A cleaning robot's electronics sit in an open tub, which needs a removable, rainproof lid (IP65). 200 a year. X is forward and Y left from the robot's centre, Z up from the glass; mm.

- Tub: 616 × 244 outside, rim at z 232. In front the rim slopes down at 25°, parallel to a nose that begins at x 265, z 238.
- Seal: foam 6 thick on the rim, to be squeezed by 2.
- Side screws: M4 at x −197, 0, 197, z 207.
- Battery hatch: opening 90 × 176 at x 152; frame screws 2.9 at ±51, ±60 from its centre.
- Hose bridge: four M5 at ±20, ±106. It takes 50 N sideways at z 350.
- Antenna at x −188: lead cut-out 8, four 2.9 screws on a 104 circle.
- Switch: 22.3 hole at 64, 55.
- On the nose, measured down from its bend: camera bracket, M5 at 14 and 28, y ±37; stop button, 22.3 hole at 20, y 94.

The lid has to close on foam all round and carry the hose's pull. Foam squeezed to 4 mm on a rim at 232 puts the underside at 236, and 2 mm sheet brings the top to 238.

At 200 a year a mould doesn't pay, so it is laser-cut 5052, folded, with its corners welded shut against rain. The skirt leaves 0.5 mm of play on each side of the tub and ends at z 198, 9 mm below the side screws.

The front folds down at 25°, parallel to the tub's rim, so the foam is squeezed evenly there too. Camera bracket and stop button sit flat on that slope.

The hose tips the bridge with 50 N × 112 mm = 5.6 N m. Fore and aft its screws are only 40 mm apart, so each pair holds 140 N. The 6.4 mm holes at bridge and camera bracket take closed clinch nuts, which let no water in.

The part in CadQuery (millimetres):

```python
"""Lid."""

import math
from itertools import pairwise
import cadquery as cq

BOTH = (-1, 1)
CLEAR = {3: 3.4, 4: 4.5, 5: 5.5, 6: 6.6, 8: 9, 10: 11}
CLINCH = {4: (5.4, 7.9), 5: (6.4, 8.7)}  # hole, body
GROMMETS = {4: (8, 2), 7: (11, 3), 16: (20, 2), 17: (21, 3)}  # bore: cut-out, wall
PANEL_HOLE = 22.3  # IEC 60947 cut-out for 22 mm operators
SHEET = 2
CORNER_GAP = 0.5
TUB_X = 308
TUB_U = 122
LID_PLAY = 0.5
LID_X, LID_U = TUB_X + LID_PLAY + SHEET, TUB_U + LID_PLAY + SHEET
LID_TOP, LID_HEM, LID_UNDER = 238, 198, 238 - SHEET
NOSE_X, NOSE_ANGLE = 265, 25
LID_SCREWS = [(x, 207) for x in (-197, 0, 197)]
HATCH_X = 152
HATCH_OPENING = (90, 176)
MAIN_AT = (64, 55)
STOP_DOWN = 20
STOP_U = 94
HATCH_SCREWS = [(i * 51, k * 60) for i in BOTH for k in BOTH]
RADOME_X = -188
RADOME_CIRCLE = 104
BRIDGE_SCREWS = [(i * 20, k * 106) for i in BOTH for k in BOTH]
NOSE_SCREWS = (14, 28)
NOSE_SCREW_U = 37


def polar(r, degrees, centre=(0, 0)):
    return (centre[0] + r * math.cos(math.radians(degrees)), centre[1] + r * math.sin(math.radians(degrees)))


def four_on(circle, centre=(0, 0)):
    return [polar(circle / 2, 45 + 90 * k, centre) for k in range(4)]


def on_nose(down):
    """x, z of the lid's outer face, so far down its nose."""
    return polar(down, -NOSE_ANGLE, (NOSE_X, LID_TOP))


def nose_z(x):
    return LID_TOP - (x - NOSE_X) * math.tan(math.radians(NOSE_ANGLE))


NOSE_UP = (math.sin(math.radians(NOSE_ANGLE)), 0, math.cos(math.radians(NOSE_ANGLE)))
NOSE_POINTS = [(down, k * NOSE_SCREW_U) for down in NOSE_SCREWS for k in BOTH]


def outline(*points):
    """A polygon; a third number rounds that corner."""
    sketch = cq.Sketch().polygon([p[:2] for p in (*points, points[0])])
    for x, y, radius in (p for p in points if len(p) > 2):
        sketch = sketch.reset().vertices(cq.selectors.NearestToPointSelector((x, y, 0))).fillet(radius)
    return sketch.reset()


def folded(path, thickness):
    """Section of a folded sheet that lies to the left of path, with every bend to the left."""
    ways = [(cq.Vector(*b) - cq.Vector(*a)).normalized() for a, b in pairwise(path)]
    right, left = [], []
    for point, a, b in zip(path, ways[:1] + ways, ways + ways[-1:]):
        other = cq.Vector(*point) + cq.Vector(-a.y - b.y, a.x + b.x) * (thickness / (1 + a.dot(b)))
        bent = a.cross(b).z > 1e-9
        right.append((*point, 2 * thickness) if bent else point)
        left.append((other.x, other.y, thickness) if bent else (other.x, other.y))
    return outline(*right, *reversed(left))


def prism(plane, section, start, end):
    return cq.Workplane(plane).workplane(offset=start).placeSketch(section).extrude(end - start)


def block(x, y, z):
    return cq.Workplane("XY").box(x[1] - x[0], y[1] - y[0], z[1] - z[0], centered=False).translate((x[0], y[0], z[0]))


def about(size, centre=0):
    return (centre - size / 2, centre + size / 2)


bend = 2 * SHEET
skirt_top = LID_TOP - bend - 1
top = folded([(LID_X, LID_HEM), (LID_X, nose_z(LID_X)), (NOSE_X, LID_TOP), (-LID_X, LID_TOP), (-LID_X, LID_HEM)], SHEET)
sides = folded([(LID_U, LID_HEM), (LID_U, LID_TOP), (-LID_U, LID_TOP), (-LID_U, LID_HEM)], SHEET)
skirt = outline((-LID_X, LID_HEM), (LID_X, LID_HEM), (LID_X, nose_z(LID_X) - 1), (on_nose(4 / NOSE_UP[0])[0], skirt_top), (-LID_X, skirt_top))
close = LID_U - SHEET - CORNER_GAP  # corner seams and bend reliefs are welded shut and dressed; the beads are not drawn
nose = folded([on_nose((LID_X - NOSE_X) / NOSE_UP[2] - bend), on_nose(bend + 2)], SHEET)

lid = (
    prism("XZ", top, bend - LID_U, LID_U - bend)
    .union(prism("YZ", sides, bend - LID_X, NOSE_X - bend))
    .union(prism("XZ", nose, -close, close))
    .union(block((-LID_X, SHEET - LID_X), about(2 * close), (LID_HEM, skirt_top)))
    .union(block((LID_X - SHEET, LID_X), about(2 * close), (LID_HEM, nose_z(LID_X) - bend)))
)
for s in BOTH:
    lid = lid.union(prism("XZ", skirt, s * (LID_U - SHEET), s * LID_U))

lid = lid.cut(cq.Workplane("XZ").pushPoints(LID_SCREWS).circle(CLEAR[4] / 2).extrude(LID_U + 1, both=True))

hatch = (
    cq.Workplane("XY", origin=(HATCH_X, 0, LID_UNDER))
    .rect(*HATCH_OPENING)
    .extrude(SHEET)
    .edges("|Z")
    .fillet(3)
)
lid = (
    lid.cut(hatch)
    .copyWorkplane(cq.Workplane("XY", origin=(0, 0, LID_TOP)))
    .pushPoints([(HATCH_X + x, y) for x, y in HATCH_SCREWS] + four_on(RADOME_CIRCLE, (RADOME_X, 0)))
    .circle(CLEAR[3] / 2)
    .cutBlind(-SHEET)
    .pushPoints(BRIDGE_SCREWS)
    .circle(CLINCH[5][0] / 2)
    .cutBlind(-SHEET)
    .pushPoints([(RADOME_X, 0)])
    .circle(GROMMETS[4][0] / 2)
    .cutBlind(-SHEET)
    .pushPoints([MAIN_AT])
    .circle(PANEL_HOLE / 2)
    .cutBlind(-SHEET)
)

# x runs down the nose from its bend
nose_face = cq.Plane(origin=(NOSE_X, 0, LID_TOP), xDir=(NOSE_UP[2], 0, -NOSE_UP[0]), normal=NOSE_UP)
lid = (
    lid.copyWorkplane(cq.Workplane(nose_face))
    .pushPoints(NOSE_POINTS)
    .circle(CLINCH[5][0] / 2)
    .cutBlind(-SHEET)
    .pushPoints([(STOP_DOWN, STOP_U)])
    .circle(PANEL_HOLE / 2)
    .cutBlind(-SHEET)
)

result = lid
```
